- The left flank of a delivery robot's cabinet, round the rear corner. Guests see it, and technicians take it off.
- Datum: x from the robot's middle, y backward from mid-length, z from the floor.
- Outline to meet: flank at x 210, back at y 245, rear corner radius 70.
- Below: collar, top at z 264, with 4.4 mm pegs 6 mm high at x 194, y -143 and 110.
- Above: cap, lower edge at z 934, 3 mm wall; inside it a plate, top at z 967, with M4 threads over the pegs.
- Behind: panel ending at x 104.
- In front: two doors ending at y -167. Their moving blades and belt clamps, which ride on the uprights, need x 186 to 202 clear from z 276 to 888, back to y -26. The upper clamps' screw heads, at y -57, reach x 202.4.
- Frame: uprights with outer faces at x 181, 12 mm wide, centred at y -4 and 145.
- Load: a push of 100 N at mid-height.
- 3000 a year.

At this volume a curved cover about 700 mm tall is worth a mould, and ABS gives a tough, clean surface. The wall is 3 mm. It draws sideways, so the front return and the back open towards the robot's middle by their draft.

A flat flank this large would give under a push. Five shallow ribs stiffen it, and eight hollow props end 0.5 mm from the uprights, so a push near them soon passes into the frame. The props are bored to 6.8 mm, as solid ones 9.4 mm thick would leave sink marks outside. Their walls are then 1.8 mm thick at the root, 60% of the flank's; a 6 mm bore would leave 2.2 mm, or 74%, which may show.

The blades leave no room for props ahead of y -4. There 100 N bends the flank far more than the 1.6 mm that ribs would leave to the clamps' screws, which could catch on them as a door moves. So the ribs end at y -26, behind the blades and clamps. The flank still leans on the blades, which pass the push on to the uprights, but only with smooth wall and the straight edge of its front return.

The shell drops over the collar's pegs with two lower lugs, and two upper lugs rest on the plate, each held by one screw. Their 5 mm holes lie across the draw and need cores of their own. A tongue rises inside the cap and covers the 0.5 mm seam along the flank; round the rear corner and across the back the seam stays open. The front return ends at x 202, clear of the blades at rest.

The model, in build123d:

```python
"""Left side shell."""

import math
from build123d import *

WIDTH, DEPTH, HEIGHT, CORNER = 420, 490, 1000, 70
SIDE, END = WIDTH / 2, DEPTH / 2
CORNER_Y = END - CORNER
WALL, RIB, SEAM = 3, 1.6, 0.5
RIB_END_Y = -26  # behind the doors' blades and clamps, whose screws would catch on ribs
DRAFT = 1
SLOPE = math.tan(math.radians(DRAFT))
LOW_SLOPE = 0.01  # the least draft, on deep walls
COLLAR_Z1 = 264
DOOR_EDGE_Y = -165
DOOR_GAP = 2
UPPER_DOOR_Z = 568
SLOT_X1 = 202
SHELL_Z = COLLAR_Z1 + 1.5
SHELL_LUG_X, SHELL_LUG_Y = 194, (-143, 110)
PANEL_X = 104
CAP_SIDE_Z = 934
CAP_FRONT_Z = 955
KERB_H = 8
UPPER_DOOR_TOP, UPPER_TRAVEL = CAP_FRONT_Z - DOOR_GAP, COLLAR_Z1 + DOOR_GAP - UPPER_DOOR_Z
SILL_Z = UPPER_DOOR_TOP + UPPER_TRAVEL
UPPER_FLOOR, UPPER_HEIGHT = SILL_Z - KERB_H, 315
BROW_Z = UPPER_FLOOR + UPPER_HEIGHT + WALL + 1
SHEET_T = 2
TOP_Z = BROW_Z + WALL
PORT_X = 175
FRONT_PORTS_Y = (-70, -4)
REAR_UPRIGHT_Y, REAR_PORT_OFF = 165, 20
TOP_FACE = TOP_Z + SHEET_T
PROP_D = 9.4
PROP_BORE = 6.8  # leaves a wall of 1.8 at the root, against sink marks
PROP_X = PORT_X + 6 + SEAM
CLEAR = {3: 3.4, 4: 4.5, 5: 5.5, 6: 6.6, 8: 9}  # ISO 273 medium
UP = (0, 0, 1)
HANGING = (Align.CENTER, Align.CENTER, Align.MAX)
CUT = Mode.SUBTRACT


def seat(point, out, x_dir=None):
    """A place on a face, with z pointing out of it."""
    return Plane(origin=point, x_dir=x_dir, z_dir=out).location


def level(points, z, out=UP):
    return [seat((x, y, z), out) for x, y in points]


def lifted(places, by):
    return [place * Pos(0, 0, by) for place in places]


def outline(corners, plane=Plane.XY):
    """A sketch through corners (u, v), or (u, v, radius) where one is rounded."""
    area = sum(a[0] * b[1] - b[0] * a[1] for a, b in zip(corners, [*corners[1:], corners[0]]))
    with BuildSketch(plane) as sketch:
        Polygon(*[c[:2] for c in (corners if area > 0 else corners[::-1])], align=None)
        for u, v, radius in [c for c in corners if len(c) > 2 and c[2] > 0]:
            fillet(sketch.vertices().sort_by_distance((u, v, 0))[0], radius)
    return sketch.sketch


def at_y(y):
    return Plane.XZ.offset(-y)


def at_z(z):
    return Plane.XY.offset(z)


def block(xs, ys, zs, mode=Mode.ADD):
    with Locations((sum(xs) / 2, sum(ys) / 2, sum(zs) / 2)):
        Box(abs(xs[1] - xs[0]), abs(ys[1] - ys[0]), abs(zs[1] - zs[0]), mode=mode)


def drill(places, d, depth, above=0):
    with Locations(*lifted(places, above)):
        Cylinder(d / 2, depth + above, align=HANGING, mode=CUT)


def taper(places, d, depth, grow, mode=Mode.ADD):
    """A drafted round, d across at each place, whose radius grows by so much a mm of depth."""
    with Locations(*places):
        Cone(d / 2 + grow * depth, d / 2, depth, align=HANGING, mode=mode)


def shell_body(inset, z0, z1):
    """The solid of the left side shell. Its front and back open toward the middle by their draft."""
    inner = PANEL_X - 10
    back = END - inset - (SIDE - PANEL_X) * LOW_SLOPE
    run = SIDE - inset - inner
    corners = [(inner, DOOR_EDGE_Y + inset - run * SLOPE), (SIDE - inset, DOOR_EDGE_Y + inset, max(2 - inset, 0.8)), (SIDE - inset, back, CORNER - inset), (inner, back + run * LOW_SLOPE)]
    with BuildPart() as body:
        extrude(outline(corners, at_z(z0)), z1 - z0)
    return body.part


z0, z1 = SHELL_Z, CAP_SIDE_Z - SEAM
inside, lip = SIDE - WALL, SIDE - WALL - 1
with BuildPart() as shell:
    add(shell_body(0, z0, z1))
    add(shell_body(WALL, z0, z1), mode=CUT)
    block((0, PANEL_X + SEAM), (0, DEPTH), (0, HEIGHT), CUT)
    block((0, SLOT_X1), (-DEPTH, 0), (0, HEIGHT), CUT)
    run = at_y(CORNER_Y - 5), CORNER_Y - 5 - DOOR_EDGE_Y - 8
    for k in range(1, 6):  # ribs
        z = z0 + k * (z1 - z0) / 6
        extrude(outline([(inside + 1, z - RIB / 2), (inside - WALL, z - RIB / 2 + 0.1), (inside - WALL, z + RIB / 2 - 0.1), (inside + 1, z + RIB / 2)], run[0]), CORNER_Y - 5 - RIB_END_Y)
    props = [seat((PROP_X, y, z0 + (k + 0.5) * (z1 - z0) / 6), (-1, 0, 0)) for y in (FRONT_PORTS_Y[1], REAR_UPRIGHT_Y - REAR_PORT_OFF) for k in range(1, 5)]
    taper(props, PROP_D, inside + 1 - PROP_X, LOW_SLOPE)  # a push on the flank goes through these into the uprights
    taper(props, PROP_BORE, inside - PROP_X, -LOW_SLOPE, CUT)
    tongue = [(inside + 1, z1), (lip, z1), (lip, TOP_FACE + WALL), (lip - WALL, TOP_FACE + WALL), (lip - WALL, z1 - WALL), (inside + 1, z1 - WALL)]
    extrude(outline(tongue, run[0]), run[1])  # rises inside the cap
    for y in SHELL_LUG_Y:
        for z, root in ((z0, inside + 1), (TOP_FACE, lip - 1)):
            extrude(outline([(root, y - 10), (SHELL_LUG_X - 7, y - 8, 3), (SHELL_LUG_X - 7, y + 8, 3), (root, y + 10)], at_z(z)), WALL)
            drill(level([(SHELL_LUG_X, y)], z + WALL), CLEAR[4] + 0.5, WALL)

result = shell.part
```
